Inside a drone's folding arm run a power harness and a spray hose. Where they leave the arm's inner end, a bung has to keep water and dirt out of the body.
- Arm end: a square-cut aluminium bar with a 20 mm bore.
- Harness: 8 mm, its centre 4.5 mm below the bore's axis. Hose: 6 mm, its centre 4.5 mm above.
- Each time the arm folds, both lines slide 36 mm through the bung, and they must push themselves back as it opens. So drag has to be low. They are greased.
- The passage behind the arm's end is 22 mm wide.
- The bung stays in place without tools or adhesive while the lines slide.
- There are four arms to each drone, so 8,000 bungs a year.

Sealing and low drag pull against each other, so the holes touch the lines only at one end. Through the flange, which lies outside the bore, they have the lines' own diameters, 8 and 6 mm, and wipe them there. Behind it they open to 9.4 and 7.4 mm, because the bore presses the body in by 0.4 mm all round. A taper of 2.5 degrees from the outer face would leave at most 0.3 mm round the lines, and the fitted bung would close on both along most of its length. Rubber gives way but hardly shrinks: the squeeze displaces 25.6 mm² of the body's section, and if none of it escapes lengthways, it all moves into the holes. At 9 and 7 mm they would have only 23.6 mm² to spare round the lines. At 9.4 and 7.4 mm they have 33.9 mm², so about 8 mm² stays open, on average nearly 0.2 mm all round.

EPDM stays elastic in water and fertiliser. Mineral oil swells it, so the lines need silicone grease. The body is 20.8 mm across in the 20 mm bore, and this squeeze holds it. It is 6 mm long, with a chamfer to start it. A flange 1.2 mm thick stops it at the bar's end, so lines that slide outward as the arm folds can't drag it into the arm. As the arm opens they push it toward the body, and there the squeeze alone holds it. The wide holes soften its hold, but they also leave only the flange to drag on the lines. At 21.6 mm, the flange just passes the 22 mm passage.

The mould parts at the flange's face, so the sealing band carries no flash. At the wiping face 2 mm of rubber remain between the holes, and behind the flange 0.6 mm. The wall outside the harness is 1.2 mm there, and 0.6 mm at the chamfered end.

The part in FreeCAD (millimetres):

```python
"""Root bung. Closes the inner end of the arm's root, the aluminium bar. X runs along the bore's axis toward the arm's tip, with the bar's end at X = -140, and Z points up. Its holes wipe harness and hose in the flange and clear them behind it. Both slide through as the arm folds. The knife cut that lets them in is left out"""

import FreeCAD as App
import Part
from FreeCAD import Vector

SOCKET_END = -140
ROOT_BORE = 20
HOSE_D = 6
ALONG_X = Vector(1, 0, 0)

HARNESS_D, HARNESS_Z, HOSE_Z, BUNG_LONG, BUNG_GRIP, BUNG_FLANGE = 8, -4.5, 4.5, 6, 0.8, 1.2
BUNG_FACE = SOCKET_END - BUNG_FLANGE
BUNG_RELIEF = 1.4  # the holes are so much wider behind the flange, where the bore squeezes the rubber inward

r = (ROOT_BORE + BUNG_GRIP) / 2
flange = Part.makeCylinder(r + 0.4, BUNG_FLANGE, Vector(BUNG_FACE, 0, 0), ALONG_X)
plug = Part.makeCylinder(r, BUNG_LONG - 1, Vector(SOCKET_END, 0, 0), ALONG_X)
tip = Part.makeCone(r, r - 0.6, 1, Vector(SOCKET_END + BUNG_LONG - 1, 0, 0), ALONG_X)
bung = flange.multiFuse([plug, tip]).removeSplitter()

for z, d in ((HARNESS_Z, HARNESS_D), (HOSE_Z, HOSE_D)):
    bung = bung.cut(Part.makeCylinder(d / 2, BUNG_FLANGE + 2, Vector(BUNG_FACE - 1, 0, z), ALONG_X))
    bung = bung.cut(Part.makeCylinder((d + BUNG_RELIEF) / 2, BUNG_LONG + 1, Vector(SOCKET_END, 0, z), ALONG_X))

result = bung.removeSplitter()
Part.show(result)
```
